This web closes the back of a drone's inner wing panel and carries the aileron. Datum: wing joint; x outboard, y aft, z from the chord plane.

- It runs straight from y 119 at the joint to y 103 at the outer end; room from x 4 to 1544.
- Skins' inner faces: z +16.7 and −8.8 at the joint, +15.8 and −8.5 at x 1000, +14.9 and −8.2 at the end.
- Three hinge lugs at x 709, 1000 and 1291, each with a tongue 6 wide and 5 high at z 2.5.
- Rib tongues, 6 high at z 2.5: 4 thick at x 185, 355, 850, 1015, 1177; 6 at 680; 3 at 1352; 4.8, leaning 4°, at 528.5 and 584.6.
- The aileron's push rod loads the nearest lug with up to 230 N.
- 400 a year, both wings.

Twelve slots in the right places are the real job of this web: they space the ribs and line up the hinges, so the wing needs less jigging. A laser cuts them in one setting from 3 mm plywood, which is light and bonds to both skins.

The strip is 1534 mm long, 6 mm shorter than its room altogether, and about 24 mm high. Its edges are square and the skins slope, so the gap for adhesive is 0.12 mm at the web's back and widens toward its front, to 0.8 mm above and 0.5 mm below. Slots for square ribs and lugs have 0.2 mm of play. Those for the two leaning ribs have 0.7 mm, because a 6 mm high tongue at 4° shifts 0.4 mm sideways through its height.

The tightest place between slots is beside x 1000, where 10 mm of wood remains between a lug and a rib. Less remains below each slot: about 8 mm, and 7.5 mm at the least. Turned end for end, the same piece fits the other wing.

The part in OpenSCAD (millimetres):

```openscad
// Inner rear spar. The origin is in the middle of the web's thickness, at x 1000, y 109, z 2.5 from the brief's datum; x runs outboard along the web.

$fn = 96;

SIDES = [1, -1];  // left, right; or upper, lower
BOND = 0.12;  // an adhesive line
SEAM = 0.09;  // half of an adhesive line, between two half shells
JOINT_X = 675;  // the wing joint, from the aircraft's middle, as is BOOM_X
SKIN = 0.38;
DIHEDRAL = 4;
WING_START = 4;
SPLIT_X = 1544;
WING_END = 2700;
WING_ROOT = [0, -250, 194, 46, 24];  // x, leading edge, trailing edge, height above and below the chord
WING_TIP = [WING_END, 0, 167, 11, 7];
FOIL_FULLNESS = [0.96, 0.48, 0.42, -0.08];  // a laminar section, thickest at 37% of the chord
BOOM_X = 1230;
BOOM_TUBE = 50.8;
RIB_T = 4;
PLATE_T = 4.76;
THIN_PLATE = 3.04;
RIB_TENON = 6;
INNER_RIBS = [185, 355, 680, 850, 1015, 1177];
SOCKET_RIB = 1352;
BOOM_RIB_X = (BOOM_TUBE + PLATE_T) / 2 + 0.2;
AILERON = 62;  // chord behind the hinge
INNER_AILERON = [617, 1383];
LUG_T = 6;
LUG_SPREAD = 0.38;
REAR_SPAR_Y = -13.5;
REAR_SPAR_T = 3;
FRAME_T = 6;
STEPS = 64;  // along each curved edge

function wing_row(x) = WING_ROOT + (WING_TIP - WING_ROOT) * x / WING_END;

// An aerofoil's height over that of an ellipse; along is -1 at the leading edge and 1 at the trailing edge.
function fullness(along) =
    FOIL_FULLNESS[0] - FOIL_FULLNESS[1] * along - FOIL_FULLNESS[2] * pow(along, 2) - FOIL_FULLNESS[3] * pow(along, 3);

function foil_height(y, lead, trail, high) =
    let (along = (2 * y - lead - trail) / (trail - lead))
    high * fullness(along) * sqrt(1 - pow(along, 2)) + SEAM;

// The distance from the chord to the wing's inner mould line, above or below.
function wing_height(x, y, side) =
    let (row = wing_row(x))
    foil_height(y, row[1], row[2], side > 0 ? row[3] : row[4]);

// The middle of the aileron's hinge, a chord ahead of the trailing edge; its length and sweep.
sweep = atan2(WING_TIP[2] - WING_ROOT[2], WING_END);
hinge_x = (INNER_AILERON[0] + INNER_AILERON[1]) / 2;
hinge_y = wing_row(hinge_x)[2] + SKIN - AILERON / cos(sweep);
hinge_z = 2.5;
hinge_length = (INNER_AILERON[1] - INNER_AILERON[0]) / cos(sweep);

// A point given along and across the hinge, in the wing's x and y.
function from_hinge(u, v) = [
    hinge_x + u * cos(sweep) - v * sin(sweep),
    hinge_y + u * sin(sweep) + v * cos(sweep)
];

// Where a rib at x meets the rear spar, along the hinge.
rib_face = REAR_SPAR_Y - REAR_SPAR_T / 2 - 0.1;
function along_spar(x) = (x - from_hinge(0, rib_face)[0]) / cos(sweep);

// The ribs that pass a moment from one spar to the next are of 7075, the others of plywood; two rows of stringers end in a thicker one.
function rib_thickness(x) = x == SOCKET_RIB ? THIN_PLATE : x == INNER_RIBS[2] ? FRAME_T : RIB_T;

function span(x) = (x - JOINT_X) / cos(DIHEDRAL);

first = WING_START + 4 - hinge_x;
last = SPLIT_X - 2 - hinge_x;

// The web's upper or lower edge, clear of the skin on both of its faces.
function edge(side) = [
    for (k = [0 : STEPS])
        let (
            x = first + (last - first) * k / STEPS,
            depth = min([
                for (d = SIDES)
                    let (p = from_hinge(x, REAR_SPAR_Y + d * REAR_SPAR_T / 2))
                    wing_height(p[0], p[1], side)
            ])
        )
        [x, side * (depth - BOND) - hinge_z]
];

function reversed(points) = [for (k = [len(points) - 1 : -1 : 0]) points[k]];

module web_blank() {
    polygon(concat(edge(1), reversed(edge(-1))));
}

module window(size, x) {
    translate([x, 0]) square(size, center = true);
}

module spar() {
    lug_station = round(LUG_SPREAD * hinge_length);

    rotate([90, 0, 0])
        linear_extrude(height = REAR_SPAR_T, center = true)
            difference() {
                web_blank();

                for (k = [-1, 0, 1])
                    window([LUG_T + 0.2, 5.2], k * lug_station);

                for (x = concat(INNER_RIBS, [SOCKET_RIB]))
                    window([rib_thickness(x) + 0.2, RIB_TENON + 0.2], along_spar(x));

                // the leaning ribs beside the boom
                for (side = SIDES)
                    window([PLATE_T + 0.7, RIB_TENON + 0.7],
                           along_spar(span(BOOM_X + side * BOOM_RIB_X) + 0.2));
            }
}

spar();
```
